A robot thumb turns on a hollow axle, 11.97 mm outside, in a ball bearing whose bore is 15 mm. Please fill the gap between them.

Take the bearing's lower face as z 0. The bearing reaches up to z 7, and its inner ring is 17.9 mm across at the face. The axle comes from above and ends at z 1.1. A worm wheel with a 12 mm bore is pressed on the axle with its underside at z 9.5. The thumb's cords pull axle and wheel down with up to 682 N, and this push must reach the inner ring only, never the shield or the outer ring. The wheel's torque goes straight into the axle.

The thumb swings through 118° in dry indoor air. We build 200 a year.

A plain flanged sleeve does the job: the sleeve centres the axle, and the flange carries the push. It is turned from 7075-T6, so bore, seat and flange can share one axis.

The bore is 12 mm and the seat 14.97 mm. Each leaves 0.03 mm on the diameter for retaining compound, so no thin ring has to be pressed. The wall between them is 1.5 mm. The sleeve starts at z 1.1, level with the axle's end, and fills 5.9 mm of the bearing's width.

The flange fills the height from z 7 to 9.5, so the wheel rests on it and it rests on the ring. At 17.4 mm across it stays 0.25 mm inside the ring's edge all round. It bears on about 61 mm², and 682 N gives 11 MPa there.

A 0.3 mm chamfer at the lower end leads the sleeve into the bearing.

The part in CadQuery (millimetres):

```python
"""Swing hub. The bearing's lower face, z 0 in the brief, lies at z 37.5 here."""

import cadquery as cq

LEAD_IN = 0.3
GLUE_GAP = 0.03
WHEEL_T = 5
SWING_WHEEL_BORE = 12
SWING_Z = 49.5  # the swing wheel's middle
SWING_BEARING = (15, 24, 7)
SWING_BEARING_Z = 37.5
HUB_FOOT, HUB_FLANGE_D = 38.6, 17.4  # a hub on the thumb's axle, under the wheel, fills the bearing's bore

TOWER_TOP = SWING_BEARING_Z + SWING_BEARING[2]


def hub_profile():
    """The cords draw the wheel down on its flange, and that on the bearing's inner ring."""
    bore, seat, flange, top = SWING_WHEEL_BORE / 2, (SWING_BEARING[0] - GLUE_GAP) / 2, HUB_FLANGE_D / 2, SWING_Z - WHEEL_T / 2
    return [(bore, HUB_FOOT), (seat - LEAD_IN, HUB_FOOT), (seat, HUB_FOOT + LEAD_IN), (seat, TOWER_TOP), (flange, TOWER_TOP), (flange, top), (bore, top)]


profile = hub_profile()

result = cq.Workplane("XZ").polyline(profile).close().revolve(360, (0, 0, 0), (0, 1, 0))
```
